Two of these stands carry the winding shaft of a belt-driven lift, one at each end. Positions are from the shaft's axis, forward and up.

- Below: two cross beams, 80 wide, tops at −130, centred 120 ahead and 110 behind.
- On the outer face: a gearbox or a flange bearing, each with four M14 bolts on a 102 mm square.
- The shaft arrives from above with both units already on it. Its collar, where it passes the stand, is 48 mm in diameter.
- The gearbox's motor lies beside the shaft and comes down with it. Where it passes behind the gearbox's stand it is 120 mm in diameter, centred 140 behind the axis and level with it.
- A switch bar rests on the front upper edge, 113 ahead and 72 up, with one M6 screw.
- Cable saddles, M5: 120 ahead and 15 up; 90 behind and 105 down. Encoder tether, M4: 82 and 96 ahead.
- Load: 8.5 kN forward at the axis, plus 700 N m at the gearbox.
- 80 a year.

The shaft comes in from above with its gearbox mounted, so a closed bore is ruled out. I leave a slot 54 mm wide, open at the top, which gives the 48 mm collar 3 mm a side. The flanged unit bridges the slot once it is bolted on. Sixteen millimetres of plate remain between slot and bolt holes, and at least 13 outside them.

The plate is 20 mm S355, laser-cut, and welded to the beams by two feet 70 mm long. At the gearbox end the feet take (8.5 x 130 + 700) / 230 = 7.8 kN up and down, only 6 MPa over 70 x 20 mm. The plate between them is arched.

The bolt holes are 15.5 mm. The welding jig lines up the pair by bars through them, so nothing needs boring afterwards. One drawing serves both sides, and each stand has all the small threads.

The model, in build123d:

```python
"""Gear cheek, drawn about the shaft's axis, with X to the rear and Y up.
DRUM, GEAR_BEAM_YS, BEAM_Z, CHEEK_CLIPS and SLACK_Y are measured from a point 590 ahead of the axis and 210 below it."""

from build123d import *

CUT = Mode.SUBTRACT
CLEAR = {3: 3.4, 4: 4.5, 5: 5.5, 6: 6.6, 8: 9, 10: 11, 12: 13.5, 14: 15.5}  # ISO 273 clearance holes


def grid(us, vs):
    return [(u, v) for u in us for v in vs]


def corners(u, v):
    return grid((u, -u), (v, -v))


THICK = 20
BEAM_H = 40
BEAM_Z = 60
BEAM_TOP = BEAM_Z + BEAM_H / 2
DRUM = (590, 210)
GEAR_BEAM_YS = (470, 700)
UNIT_HOLES = corners(51, 51)
TETHER = [(-82, 0), (-96, 0)]
CHEEK_TOP = 72
CHEEK_CLIPS = [(470, 225), (680, 105)]
SLACK_Y = 477
SLACK_BAR_W = 30


def holes(d, spots):
    with Locations(*spots):
        Circle(d / 2, mode=CUT)


def shape(*points, mode=Mode.ADD):
    area = sum(a[0] * b[1] - a[1] * b[0] for a, b in zip(points, points[1:] + points[:1]))
    Polygon(*(points if area > 0 else points[::-1]), align=None, mode=mode)


def rods(d, z0, z1, spots=((0, 0),), plane=Plane.XY, mode=Mode.ADD):
    with BuildSketch(plane.offset(z0)) as plan:
        with Locations(*spots):
            Circle(d / 2)
    extrude(plan.sketch, amount=z1 - z0, mode=mode)


front, back, bar = GEAR_BEAM_YS[0] - 30 - DRUM[0], GEAR_BEAM_YS[1] + 30 - DRUM[0], SLACK_Y - DRUM[0]
foot, beam_front, beam_back = BEAM_TOP - DRUM[1], front + 70, back - 70
with BuildPart() as cheek:
    with BuildSketch():
        shape((front, foot), (beam_front, foot), (beam_front + 20, foot + 40), (beam_back - 50, foot + 40), (beam_back, foot), (back, foot), (back, foot + 30),
              (CHEEK_TOP, -CHEEK_TOP), (CHEEK_TOP, CHEEK_TOP), (bar - SLACK_BAR_W / 2 - 5, CHEEK_TOP), (front + 15, foot + 60))
        with Locations((0, 50)):
            SlotCenterToCenter(100, 54, rotation=90, mode=CUT)  # the shaft is lowered in
        holes(CLEAR[14], UNIT_HOLES)
        holes(5, [(y - DRUM[0], z - DRUM[1]) for y, z in CHEEK_CLIPS])
        holes(4, TETHER)
    extrude(amount=THICK)
    rods(6, -CHEEK_TOP, 14 - CHEEK_TOP, [(bar, THICK / 2)], Plane.XZ, CUT)

result = cheek.part
```
